A robot's wire feeder is live at welding voltage, up to 44 V, and stands in a steel tray on the arm. This part goes between them.

- Feeder foot: 122 by 72, flat.
- Four M6 screws come up through the tray into the foot, on a pattern of 68 by 52. Measured from the foot's front edge the first pair is 12 in, and from either long edge the screws are 10 in. Insulating bushes in the tray surround them, and end 0.2 below the top of its floor.
- The tray's flat floor is 148 by 96. It reaches beyond the foot by 12 at the rear, 14 at the front and 12 at each side.
- The feeder weighs 7.5 kg and swings with the arm.
- Metal dust settles round the foot and must not bridge the gap easily.
- 1,000 a year.

This is a flat spacer that must insulate and stay put under four screws. A sheet of acetal, 4 mm thick, does that: it insulates far beyond 44 V, takes up little moisture and is tough enough for a swinging 7.5 kg load. It is laser cut and needs no further work.

Dust is the real threat, since it can build a bridge from foot to tray round the edge. The plate is therefore larger than the foot, 130 by 84. It stands out 4 mm at each end and 6 mm at each side, so a bridge has to cross that ledge as well as the 4 mm edge. It still lies on the tray's flat floor, clear of the bends. Its corners are rounded to 5.

Four 6.6 holes let the M6 screws through. The bushes end below the plate, so the holes needn't be larger.

The model, in build123d:

```python
"""Feeder insulator. It lies on the tray at z = 0, with x toward the front: the foot's front edge is at x = -132, its long edges at y = -76 and -4."""

import math
from dataclasses import dataclass
from build123d import *

X, Y, Z = Vector(1, 0, 0), Vector(0, 1, 0), Vector(0, 0, 1)


def grid(us, vs):
    return [(u, v) for u in us for v in vs]


def oblong(u0, u1, v0, v1, radius=0):
    """The corners of a rectangle, for outline()."""
    return [(u0, v0, radius), (u1, v0, radius), (u1, v1, radius), (u0, v1, radius)]


def at_z(z, spots):
    return [Vector(x, y, z) for x, y in spots]


def facing(origin, way, x_dir=None):
    """A place whose z points along way."""
    return Plane(Vector(origin), x_dir or (Y if abs(way.X) > 0.9 else X), way).location


SHOULDER_X, SHOULDER_Z = 150, 505
LOWER_ARM = 760
SHOULDER_ANGLE = -42
ELBOW_ANGLE = -4
BASE = HEAD = Location()
LOWER = HEAD * Pos(SHOULDER_X, 0, SHOULDER_Z) * Rot(0, SHOULDER_ANGLE - 90, 0)
ELBOW = LOWER * Pos(LOWER_ARM, 0, 0) * Rot(0, 90 - ELBOW_ANGLE, 0)
METRIC = {3: (0.5, 5.5, 2.5, 3.4, 6.5, 2.5), 4: (0.7, 7, 3, 4.5, 8, 3.3), 5: (0.8, 8.5, 4, 5.5, 10, 4.2), 6: (1, 10, 5, 6.6, 11, 5),
          8: (1.25, 13, 6, 9, 15, 6.8), 10: (1.5, 16, 8, 11, 18, 8.5), 12: (1.75, 18, 10, 13.5, 20, 10.2)}
WASHERS = {4: (4.3, 9, 0.8), 5: (5.3, 10, 1), 6: (6.4, 18, 1.6), 8: (8.4, 16, 1.6), 10: (10.5, 20, 2)}  # ISO 7089, for M6 ISO 7093: bore, outside, thickness
BRACKET_SHEET = 6
SHELF_Z, INSULATOR, BUSH_FLANGE, FEEDER_FOOT = 50, 4, (20, 3), (-254, -132, -76, -4)


@dataclass(frozen=True, eq=False)
class Screws:
    """Screws at spots on a joint face of a link; they hold what is grip thick, with their heads toward way."""
    link: Location
    spots: list
    way: Vector
    size: int
    length: float
    grip: float
    through: float = 0  # the thickness of a wall that is tapped right through
    washer: bool = False
    painted: bool = False

    pitch = property(lambda self: METRIC[self.size][0])
    clearance = property(lambda self: METRIC[self.size][3])
    counterbore = property(lambda self: WASHERS[self.size][1] + 1 if self.washer else METRIC[self.size][4])
    stack = property(lambda self: self.grip + (WASHERS[self.size][2] if self.washer else 0))
    tap_drill = property(lambda self: METRIC[self.size][5])
    thread_depth = property(lambda self: self.through or math.ceil(self.length - self.stack + 1.5 * self.pitch))
    drill_depth = property(lambda self: math.ceil(self.thread_depth + 2 * self.pitch))
    heads = property(lambda self: [spot + self.way * self.grip for spot in self.spots])
    kind = property(lambda self: f"M{self.size}x{self.length}" + " painted" * self.painted)


FEEDER_SCREWS = Screws(ELBOW, at_z(SHELF_Z + INSULATOR, grid((-212, -144), (-66, -14))), -Z, 6, 30, BRACKET_SHEET + INSULATOR + BUSH_FLANGE[1], washer=True)


@dataclass(frozen=True)
class Panel:
    corners: list
    holes: tuple = ()  # (diameter, spots)
    taps: tuple = ()  # (thread, spots)
    windows: tuple = ()
    openings: tuple = ()  # circles, for wrap()


@dataclass(frozen=True)
class Sheet:
    thickness: float
    web: Panel
    flanges: tuple = ()  # (start, end, panel) along an edge of the web, anticlockwise; the panel rises from the end of the bend


def seen(screws, axes):
    """A screw pattern as holes in a sheet that lies along two of the link's axes."""
    return screws.clearance, [tuple(spot.dot(axis) for axis in axes) for spot in screws.spots]


FEEDER_INSULATOR = Sheet(INSULATOR, Panel(oblong(FEEDER_FOOT[0] - 4, FEEDER_FOOT[1] + 4, FEEDER_FOOT[2] - 6, FEEDER_FOOT[3] + 6, 5), [seen(FEEDER_SCREWS, (X, Y))]))


def closed(bends):
    """The face inside arcs (start, middle, end), chamfers (start, end) and corners, joined by lines."""
    edges = []
    for bend, following in zip(bends, bends[1:] + bends[:1]):
        if len(bend) > 1:
            edges.append((Edge.make_three_point_arc if len(bend) == 3 else Edge.make_line)(*bend))
        if (following[0] - bend[-1]).length > 1e-6:
            edges.append(Edge.make_line(bend[-1], following[0]))
    return Face(Wire(edges))


def outline(corners):
    """A polygon through (u, v, size): a positive size rounds that corner, a negative one chamfers it."""
    points, bends = [Vector(*c[:2]) for c in corners], []
    for k, corner in enumerate(corners):
        here, size = points[k], corner[2] if len(corner) > 2 else 0
        back, on = (points[k - 1] - here).normalized(), (points[(k + 1) % len(points)] - here).normalized()
        if size > 0:
            half = math.radians(back.get_angle(on)) / 2
            reach = size / math.tan(half)
            bends.append((here + back * reach, here + (back + on).normalized() * (size / math.sin(half) - size), here + on * reach))
        else:
            bends.append((here - back * size, here - on * size) if size else (here,))
    return closed(bends)


def wrap(circles, inset=0):
    """The outline that runs anticlockwise round circles (u, v, radius); a negative radius is a hollow."""
    discs, normals, bends = [(Vector(u, v), r - inset) for u, v, r in circles], [], []
    for (a, ra), (b, rb) in zip(discs, discs[1:] + discs[:1]):
        normals.append(math.atan2((b - a).Y, (b - a).X) - math.acos(round((ra - rb) / (b - a).length, 12)))
    for k, (centre, r) in enumerate(discs):
        swing = (normals[k] - normals[k - 1]) % math.tau - (math.tau if r < 0 else 0)
        bends.append(tuple(centre + Vector(math.cos(t), math.sin(t)) * r for t in (normals[k - 1] + swing * f for f in (0, 0.5, 1))))
    return closed(bends)


def slab(face, way, start, end, mode=Mode.ADD):
    """Extrudes a sketch in (y, z), (x, z) or (x, y) along X, Y or Z."""
    plane = Plane.YZ if way == X else Plane.XZ if way == Y else Plane.XY
    extrude(Pos(way * start) * plane.location * face, end - start, dir=way, mode=mode)


def panel_face(panel):
    with BuildSketch() as sketch:
        add(outline(panel.corners))
        for diameter, spots in [*panel.holes, *panel.taps]:
            with Locations(*spots):
                Circle(diameter / 2, mode=Mode.SUBTRACT)
        for window in panel.windows:
            add(outline(window), mode=Mode.SUBTRACT)
        for opening in panel.openings:
            add(wrap(opening), mode=Mode.SUBTRACT)
    return sketch.face()


sheet = FEEDER_INSULATOR

t = sheet.thickness
with BuildPart() as part:
    slab(panel_face(sheet.web), Z, 0, t)
    for start, end, flange in sheet.flanges:
        along = Vector(*end) - Vector(*start)
        edge = facing(start, Z, along.normalized())
        revolve(edge * Plane.XZ.location * outline(oblong(0, along.length, 0, t)), Axis(Vector(*start) + Z * 2 * t, -along), 90)
        extrude(edge * Pos(0, -t, 2 * t) * Plane.XZ.location * panel_face(flange), t, dir=-edge.y_axis.direction)

result = part.part
```
